- Joins inlet, valve, pressure sensor and outlet for two separate gas streams, up to 6 bar: helium, hydrogen or air.
- Datum: the rear panel's inner face, on the part's middle; y points out of the instrument, z up from the part's underside.
- Panel: M4 screws at x 0, z 7 and 18. Inlet fittings, M8 x 1 and 6 long, enter through it at x ±16, z 8.
- Outlet fittings, M5 and 4 long, point into the instrument at x ±16, z 16.
- Valves: M10 x 1 cartridges, 7 long, with a hexagon above, 17.3 over its corners. A 4 mm nose reaches 15 below their face; gas enters its end and leaves its side 9 below the face.
- Pressure sensors: M5, 3.5 long, with a hexagon 11.5 over its corners.
- A second unit sits 90 mm to the side. In one of the two, one channel is the split vent: its helium flows the other way, from the M5 fitting into the valve's side, out of its nose and out through the panel.
- 1,000 a year.

Every fitting seals on a face or in a bore, and the gas ways cross inside, so one solid block is the simplest leak-tight answer. It is milled from 6061-T6, 64 wide, 48 deep and 25 high.

Each channel is a few straight drillings with no plugs. A 2.5 mm hole runs from the inlet to the foot of the valve's 4 mm seat, 17 mm from the panel. Gas rises through the valve's nose and leaves its side at z 16. There a second 2.5 mm hole, drilled from the outlet's face, meets it. The height of 25 mm puts the nose's side port exactly on that hole.

The sensor stands 35 mm from the panel and is drilled down into the outlet channel. Valve and sensor are 18 mm apart, which leaves at least 3.5 mm between their hexagons. Two M4 threads between the channels hold the block against the panel.

CAD program (build123d, mm):

```python
"""Manifold. Two channels, each from its inlet into a valve's nose, out of its side and past a pressure sensor to its outlet (the split vent flows the other way); origin on the rear panel."""

import math
from build123d import *

PITCH = {2: 0.4, 2.5: 0.45, 3: 0.5, 4: 0.7, 5: 0.8, 6: 1}
GAS_X, GAS_Z, GAS_PORT, MANIFOLD = (-10, 80), 388, 16, (64, 48, 25)
INLET_Z, OUTLET_Z, VALVE_Y, GAUGE_Y, VALVE_SEAT = 8, 16, -17, -35, 4
Y = Vector(0, 1, 0)
Z = Vector(0, 0, 1)
STANDING = (Align.CENTER, Align.CENTER, Align.MIN)
CUT = Mode.SUBTRACT


def both(v):
    return -v, v


def facing(points, way):
    """A place at each point, its z along way."""
    return [Location(Plane(p, z_dir=way)) for p in points]


def pins(points, way, d, length, mode=Mode.ADD):
    with Locations(*facing(points, way)):
        Cylinder(d / 2, length, align=STANDING, mode=mode)


def holes(points, way, d, depth):
    pins(points, way, d, depth, CUT)


def pointed(points, way, d, depth):
    """Blind holes that end in the drill's point."""
    holes(points, way, d, depth)
    with Locations(*facing([Vector(p) + way * depth for p in points], way)):
        Cone(d / 2, 0, 0.3 * d, align=STANDING, mode=CUT)


def tapped(points, way, d, depth, pitch=None):
    """Blind threads, drilled three pitches deeper."""
    pitch = pitch or PITCH[d]
    holes(points, way, d, depth)
    pointed(points, way, round(d - pitch, 2), depth + 3 * pitch)


def outline(points):
    """A polygon; a third number rounds that corner."""
    with BuildSketch(mode=Mode.PRIVATE) as sketch:
        with BuildLine():
            ends = []
            for before, corner, after in zip([points[-1], *points], points, [*points[1:], points[0]]):
                at = Vector(*corner[:2])
                if len(corner) < 3 or not corner[2]:
                    ends.append((at, at))
                    continue
                back, ahead = ((Vector(*p[:2]) - at).normalized() for p in (before, after))
                half = math.radians(back.get_angle(ahead)) / 2
                ends.append(tuple(at + way * (corner[2] / math.tan(half)) for way in (back, ahead)))
                ThreePointArc(ends[-1][0], at + (back + ahead).normalized() * (corner[2] / math.sin(half) - corner[2]), ends[-1][1])
            for (_, start), (end, _) in zip(ends, [*ends[1:], ends[0]]):
                if (end - start).length > 1e-6:
                    Line(start, end)
        make_face()
    return sketch.sketch


def oblong(u, v, r=0):
    return outline([(u[0], v[0], r), (u[1], v[0], r), (u[1], v[1], r), (u[0], v[1], r)])


def along_z(section, span, mode=Mode.ADD):
    extrude(Plane.XY.offset(span[0]) * section, span[1] - span[0], dir=Z, mode=mode)


def manifold_screws():
    return [(x, GAS_Z + z) for x in GAS_X for z in (7, 18)]


width, depth, high = MANIFOLD
ports = both(GAS_PORT)
with BuildPart() as part:
    along_z(oblong(both(width / 2), (-depth, 0), 2), (0, high))
    tapped([(x, 0, INLET_Z) for x in ports], -Y, 8, 7, 1)
    pointed([(x, 0, INLET_Z) for x in ports], -Y, 2.5, -VALVE_Y)
    tapped([(x, VALVE_Y, high) for x in ports], -Z, 10, 8, 1)
    pointed([(x, VALVE_Y, high) for x in ports], -Z, VALVE_SEAT, high - INLET_Z)
    tapped([(x, -depth, OUTLET_Z) for x in ports], Y, 5, 5)
    pointed([(x, -depth, OUTLET_Z) for x in ports], Y, 2.5, depth + VALVE_Y - 1)
    tapped([(x, GAUGE_Y, high) for x in ports], -Z, 5, 4.5)
    pointed([(x, GAUGE_Y, high) for x in ports], -Z, 2.5, high - OUTLET_Z)
    tapped([(0, 0, z - GAS_Z) for _, z in manifold_screws()[:2]], -Y, 4, 8)

result = part.part
```
